- Roof of a racing drone's electronics bay, under a soft cover.
- Datum: craft centre, nose toward −y.
- Rests on four posts, 8 across, at (±13.6, ±32.8), each with an M5 screw from above.
- At the nose an 18 mm lens hood leans up through the plate's level, in the middle and forward of y = −35.
- At the tail an aerial fin, 14.4 wide, stands in the plate's level from y = 30 backward. Its jaws grip the plate ahead of that, with an M3 screw at (0, 22.5).
- Pilots may add boards with M3 holes on a 20, 25.5 or 30.5 square.
- Taped under the plate are a radio receiver at (0, −13), 18 wide, 11 long and 3 high, and a buzzer at (0, 12), 9 across.
- Propellers sweep 88.9 round (±118.8, ±118.8); keep 10 away.
- Landing on its back: the craft's weight of 11 N, and knocks.
- 400 a year, used in wet grass.

The plate is routed from 3 mm aluminium 7075-T6 with a 3 mm cutter, then anodised.

Its outline follows its neighbours. A V-shaped notch, rounded to R13, clears the lens hood. At the tail a notch 15 wide begins at y = 28 and leaves the fin 0.3 on each side; its inner corners are R2, which the cutter can follow. Between the notches the sides draw in to a waist. The edge stays about 40 from the propellers' sweep.

Post holes are 5.3 and the fin's screw hole is 3.4. Four diagonal slots, 3.4 wide, run from the 20 square to the 30.5 square, so one set of cuts takes all three board patterns. But the front screws of a 20 board, at (±10, −10), run 0.5 into the sides of a receiver at y = −13, and their nuts further. So the designer who places the receiver is asked to have it taped 7 further forward on every craft, at y = −20. There it lies 1.3 ahead of the nuts and 9.5 behind the lens hood, and the plate's flat underside takes it without a change. If it stays at y = −13, the plate takes only the 25.5 and 30.5 boards. A 14 mm hole lies in the middle.

The part in CadQuery (millimetres):

```python
"""Top plate."""

from math import cos, radians, sin, sqrt
import cadquery as cq

PLATE_T = 3
BOLT_R = 35.5
M5_HOLE = 5.3
M3_HOLE = 3.4
STACK, STACK_SMALL = 30.5, 20  # standard square board patterns, M3
VENT_D = 14
FIN_NOTCH_W, FIN_NOTCH_Y = 15, 28
TOP_EDGE = [((15.5, -42), 7), ((24.5, -28), 20), ((19.5, 14), 100), ((22, 36), 8), ((14, 42), 6), ((FIN_NOTCH_W / 2, 38), 4), ((FIN_NOTCH_W / 2, FIN_NOTCH_Y), 2)]  # corners, radii
LENS_NOTCH = ((0, -32.5), 13)
FIN_SCREW_Y = 22.5
BOLT_U, BOLT_V = BOLT_R * cos(radians(22.5)), BOLT_R * sin(radians(22.5))
POSTS = [(x, y) for y in (-BOLT_U, BOLT_U) for x in (-BOLT_V, BOLT_V)]  # bolts that end in standoffs


def rounded(corners):
    """A flat outline from its corners, each with its radius."""
    points = [p for p, _ in corners]
    outline = cq.Sketch().polygon([*points, points[0]])
    for p, radius in corners:
        if radius:
            outline = outline.reset().vertices(cq.selectors.NearestToPointSelector((*p, 0))).fillet(radius)
    return outline.reset()


def top_outline():
    """The outline of the top plate and the canopy, notched for the lens and the fin."""
    return rounded([LENS_NOTCH, *TOP_EDGE, *[((-x, y), radius) for (x, y), radius in TOP_EDGE[::-1]]])


plate = (
    cq.Workplane("XY")
    .placeSketch(top_outline())
    .extrude(PLATE_T)
    .pushPoints(POSTS)
    .circle(M5_HOLE / 2)
    .cutBlind(PLATE_T)
    .pushPoints([(0, FIN_SCREW_Y)])
    .circle(M3_HOLE / 2)
    .cutBlind(PLATE_T)
    .pushPoints([(0, 0)])
    .circle(VENT_D / 2)
    .cutBlind(PLATE_T)
    .polarArray((STACK + STACK_SMALL) / 4 * sqrt(2), 45, 360, 4)  # takes the 20, 25.5 and 30.5 board patterns, the 20 with the receiver at y = -20
    .slot2D((STACK - STACK_SMALL) / sqrt(2) + M3_HOLE, M3_HOLE)
    .cutBlind(PLATE_T)
)

result = plate
```
